Two motor controllers stand on the thin steel floor of a sealed hull, and their heat has to get out through that floor. Design what goes between. Allow 25 W from each controller at full current.

Datum is the part's centre, y across the hull.
- The controllers' feet are 56 × 100 mm, centred at y ±97, with fixing lugs 58 mm either side of those centres.
- A smaller unit sits at the datum, with lugs at x ±26.
- Every lug drops over an M5 stud that rises 14.5 mm from the floor. The lugs are 3 mm thick and the lock nuts 7.1 mm high.
- The battery's tray stands at 35 mm on one side in x; sills stand at y ±174.

Two per robot, so 240 a year.

Steel 1.5 mm thick carries heat only about 9 cm sideways before still air outside has taken most of it (√(50 W/mK × 0.0015 m / 10 W/m²K) = 0.087 m), so the floor would be hottest under each foot. A flat aluminium plate spreads it first. At 68 × 330 mm it touches about 224 cm² of floor, twice the 112 cm² of the two feet.

With a band of some 7 cm round it, the plate warms about 0.21 × 0.47 = 0.098 m² of floor and the foot of the side walls, which gives off about 1 W/K. If the two controllers' 50 W lasted, the plate would settle about 50 K above the outside air, or 85 °C on a 35 °C day, which is too hot for many controllers. The motors take full current for only about a minute, and those 3000 J would warm even the 180 g plate alone by less than 20 K. Lasting load takes 60% of that current, so about 30 W and 30 K. The controllers must therefore be set to hold full current for no longer than that minute.

I use 3 mm 5052-H32, laser cut and left bare, since paint would only hinder the heat. With the 3 mm lugs on top, 8.5 mm of stud is left for the 7.1 mm nut.

Six 6 mm holes match the studs: y ±39 and ±155 for the controllers, x ±26 for the middle unit. The width leaves 5 mm of metal outside the middle holes and 1 mm to the battery's tray. The same nuts clamp unit, plate and floor together.

CAD program (FreeCAD, mm):

```python
"""Heat spreader."""

import FreeCAD as App
import Part
from FreeCAD import Vector

SPREADER_T = 3
SPREADER = (68, 330)
CONTROLLER_Y = 97
CONTROLLER_EAR = 58
SMALL_EAR = 26
SPREADER_HOLES = [(0, s * CONTROLLER_Y + e * CONTROLLER_EAR) for s in (-1, 1) for e in (-1, 1)] + [(e * SMALL_EAR, 0) for e in (-1, 1)]

width, length = SPREADER
spreader = Part.makeBox(width, length, SPREADER_T, Vector(-width / 2, -length / 2, 0))
corners = [e for e in spreader.Edges if abs(e.CenterOfMass.z - SPREADER_T / 2) < 0.01]
spreader = spreader.makeFillet(5, corners)

holes = [Part.makeCylinder(3, SPREADER_T + 2, Vector(x, y, -1)) for x, y in SPREADER_HOLES]
spreader = spreader.cut(holes)

result = spreader
Part.show(result)
```
